- Seals a cable cap on the flat top of a motor's frame against water jets.
- Datum: the middle of the cap's front edge, y rearward.
- Cap: rim 46 mm wide and 41 long, 2 thick, with a cross wall from y 34.2 to 35.8. The frame ends at y 38, at an unsealed joint. Its top is flat to 21.5 mm on each side of the middle, and then rounds off at a radius of 5.
- Stops on the cap, 4.8 mm in diameter, stand at 17.5 to each side and y 15, and hold it 1.2 above the frame.
- A cable grommet, 14 wide, presses down from y 2 to 6.5.
- These must lie directly on the frame: a circuit board 23.2 wide from y 8.45 to 33.6, and an earth terminal with its washer, 3.1 mm in radius, at 16 to one side, y 24, whose tongue reaches back to y 31.
- About 105 °C.
- 30,000 a year.

Silicone stays springy at 105 °C, where cheaper NBR would harden in time. It is cut from 1.5 mm sheet on a steel-rule die. The cap's stops leave 1.2 mm, so on the flat it is squeezed by a fifth, or 0.3 mm. Under the outer 1.5 mm of the rim's sides the frame rounds off and falls by 0.23 mm, so the squeeze fades to 0.07 mm at the edge. The rim's inner 1 mm keeps at least 0.27 mm, and makes the seal there.

The outline follows the cap's rim. The opening has two widths. In front it is 24 mm, which clears the board by 0.4 and leaves 3 mm of sheet between it and each 5 mm stop hole. From y 20.5 it widens to 39 mm for the earth terminal, and 3.5 mm remains under each side of the rim.

It ends at y 34, so the cross wall presses on solid sheet over the frame, ahead of the joint. At the front, 8 mm of sheet lies under the grommet and closes the path below the cable.

CAD program (FreeCAD, mm):

```python
"""Cap gasket."""

import FreeCAD as App
import Part
from FreeCAD import Vector

STOP_D = 4.8  # bosses that pass through a gasket and limit its squeeze to a fifth
STOP_PLAY = 0.2
CAP_W = 46
CAP_LONG = 41
CAP_SCREW = (17.5, 15)
CAP_GASKET_T = 1.5
CLAMP = (23.2, 7.5)
CLAMP_Y = 12.2
TERMINAL_Y = (CLAMP_Y - CLAMP[1] / 2, 33.6)
GASKET_PLAY = 0.4
GASKET_BAY = (39, 20.5)  # the wide part of its opening: width, and where it begins


def rounded_plate(wide, start, end):
    """A plate centred on x, from start to end in y, with its corners rounded to 1 mm."""
    plate = Part.makeBox(wide, end - start, CAP_GASKET_T, Vector(-wide / 2, start, 0))
    return plate.makeFillet(1, [e for e in plate.Edges if e.BoundBox.ZLength > CAP_GASKET_T / 2])


gasket = rounded_plate(CAP_W, 0, CAP_LONG)
for wide, start in ((CLAMP[0] + 2 * GASKET_PLAY, TERMINAL_Y[0] - GASKET_PLAY), GASKET_BAY):
    gasket = gasket.cut(rounded_plate(wide, start, TERMINAL_Y[1] + GASKET_PLAY))  # round the terminal board and the earth screw
for side in (-1, 1):
    gasket = gasket.cut(Part.makeCylinder((STOP_D + STOP_PLAY) / 2, CAP_GASKET_T, Vector(side * CAP_SCREW[0], CAP_SCREW[1], 0)))

result = gasket.removeSplitter()
Part.show(result)
```
